The rover's users want to see the lamps on their boards without opening the body, so its top cover has to let them. It closes a frame of 390 x 250 mm. From the frame's centre, x to the rear and y to the right, in mm:

- top rails take M4 screws anywhere along y = ±115; corner posts have M5 threads at (±185, ±115)
- four payload spacers, 12 mm across, stand on the rails at x = 85 and 165, y = ±115, and must not load the cover
- cables pass at (2, -88) and (-62, 75), in grommets for a 25 mm hole
- a 110 g network switch sits on top, with M3 threads in its base at (-133, -45) and (-133, 25)

Nothing else rests on it. Room temperature may swing by 20 °C. Quantity: three a year.

Seeing in means a clear sheet, and polycarbonate will not shatter if a tool falls on it. I cut it by laser, which browns the edges a little, from 2 mm sheet, 390 × 250 mm with 3 mm corners. The switch's 1.1 N bends it by about half a millimetre over 230 mm, if the full length shares the load.

Polycarbonate grows more than the aluminium under it: over the 370 mm between corner screws it gains about 0.3 mm on the frame in 20 °C. The holes are therefore wide, 5.5 mm for the eight M4 screws and 6.6 mm for the four M5 screws in the posts, with washers over them. The M4 screws stand at x = -165, -85, -5 and 60, clear of the payload's places.

The spacers pass through 13.5 mm holes with 0.75 mm all round, so the payload bears on the rails alone. Two 25 mm holes take the grommets, and two of 3.4 mm let the switch be screwed on from below.

The model, in build123d:

```python
"""Lid."""

from build123d import *

PROFILE = 20
FRAME_L = 390
FRAME_W = 250
POST_X, RAIL_Y = (FRAME_L - PROFILE) / 2, (FRAME_W - PROFILE) / 2
PANE = 2
CLEAR = {2.5: 2.9, 3: 3.4, 4: 4.5, 5: 5.5}  # clearance holes
PANE_HOLE, PANEL_R = 5.5, 3
GROMMET = (19, 25, 31, 2)  # bore, hole, flange, flange thickness
TOP_SCREWS = [(x, s * RAIL_Y) for s in (-1, 1) for x in (-165, -85, -5, 60)]
CORNER_SCREWS = [(e * POST_X, s * RAIL_Y) for e in (-1, 1) for s in (-1, 1)]
CORNER_HOLE = 6.6
PAYLOAD_SCREWS = [(x, s * RAIL_Y) for s in (-1, 1) for x in (85, 165)]
PAYLOAD_HOLE = 13.5
LID_GROMMETS = [(2, -88), (-62, 75)]
NETWORK_AT = (-133, -10)
NETWORK_SCREWS = [(0, -35), (0, 35)]
SUB = Mode.SUBTRACT


def shifted(points, by):
    return [(x + by[0], y + by[1]) for x, y in points]


def plate_outline(length, width, holes, radius=PANEL_R):
    """A rounded rectangle with groups of holes: (diameter, points)."""
    with BuildSketch() as outline:
        RectangleRounded(length, width, radius)
        for d, points in holes:
            with Locations(*points):
                Circle(d / 2, mode=SUB)
    return outline.sketch


with BuildPart() as lid:
    extrude(plate_outline(FRAME_L, FRAME_W, [(PANE_HOLE, TOP_SCREWS), (CORNER_HOLE, CORNER_SCREWS), (PAYLOAD_HOLE, PAYLOAD_SCREWS), (GROMMET[1], LID_GROMMETS), (CLEAR[3], shifted(NETWORK_SCREWS, NETWORK_AT))]), amount=PANE)

result = lid.part
```
